This tray holds a robot's control board and radio above its rear battery, and is lowered in from the top. All lengths run forward from the tail wall's inner face: M6 tapped blocks stand at 61 and 139 mm, 146.5 mm each side of the middle, and leave 278 mm between them; 10 mm bolt ends stick in to 137 mm from the middle at 21 and 89 mm, and the tray must pass them. The board has six M3 standoffs, at 64 mm fore and aft and 0 and 94 mm across, about a point at 80 mm and 32 mm right; the radio has two M4 screws, at the front left and rear right corners of a 60 by 48 mm rectangle about a point at 81 mm and 107 mm left. The battery's posts need the space beyond 160 mm open. Load under 1 kg, in a moving vehicle; 30 yearly.

A flat plate does all of this, so it is laser-cut from 3 mm 5052-H32 and never sees the brake. The sheet is thick enough to press nuts and standoffs into, which means board and radio can be fitted on the bench and screwed down from above.

The body is 276 mm wide and slips between the blocks with 1 mm each side. Four ears, 24 mm wide, reach out over the blocks and carry the M6 screws. From front to back it is 152 mm: it stops 4 mm short of the tail wall and leaves the battery's posts open.

The bolt ends would catch the side edges by 1 mm on the way down. Four round notches, cut with a 16 mm circle, let them by.

Holes are 5.4 mm for the radio's pressed M4 nuts and 4.2 mm for the board's standoffs.

CAD program (OpenSCAD, mm):

```openscad
// Electronics tray. x runs to the rear, with the tail wall's inner face at x = 491;
// y runs to the right from the middle, and z = 0 is the underside.

$fn = 96;

HULL_Y = 160;
WALL = 6;
INNER_Y = HULL_Y - WALL;
COVER_T = 3;
BLOCK = 15;
BLOCK_Y = INNER_Y - BLOCK / 2;
TRAY = [335, 487];
TRAY_EARS = [352, 430];
SHELF_Y = INNER_Y - BLOCK - 1;
RADIO_AT = [410, -107];
RADIO_FEET = [[-30, -24], [30, 24]];
CONTROL_AT = [411, 32];
CONTROL_HOLES = [for (x = [-64, 64], y = [-94, 0, 94]) [x, y]];
CHEEK_BOLTS_X = [402, 470];
CLEAR_M6 = 6.6;
SIDES = [-1, 1];

function both(xs, y) = [for (x = xs, side = SIDES) [x, side * y]];

module rectangle(x0, x1, y0, y1, radius) {
    translate([x0 + radius, y0 + radius])
        offset(r = radius)
            square([x1 - x0 - 2 * radius, y1 - y0 - 2 * radius]);
}

module holes(d, spots) {
    for (spot = spots)
        translate(spot) circle(d = d);
}

module eared_plate(ends, ears) {
    difference() {
        union() {
            rectangle(ends[0], ends[1], -SHELF_Y, SHELF_Y, 4);
            for (x = ears)
                rectangle(x - 12, x + 12, 0.5 - INNER_Y, INNER_Y - 0.5, 3);
        }
        holes(CLEAR_M6, both(ears, BLOCK_Y));
    }
}

module tray() {
    linear_extrude(COVER_T)
        difference() {
            eared_plate(TRAY, TRAY_EARS);
            holes(16, both(CHEEK_BOLTS_X, SHELF_Y + 4));  // notches to pass the bolt ends in the side walls
            translate(RADIO_AT) holes(5.4, RADIO_FEET);
            translate(CONTROL_AT) holes(4.2, CONTROL_HOLES);
        }
}

tray();
```
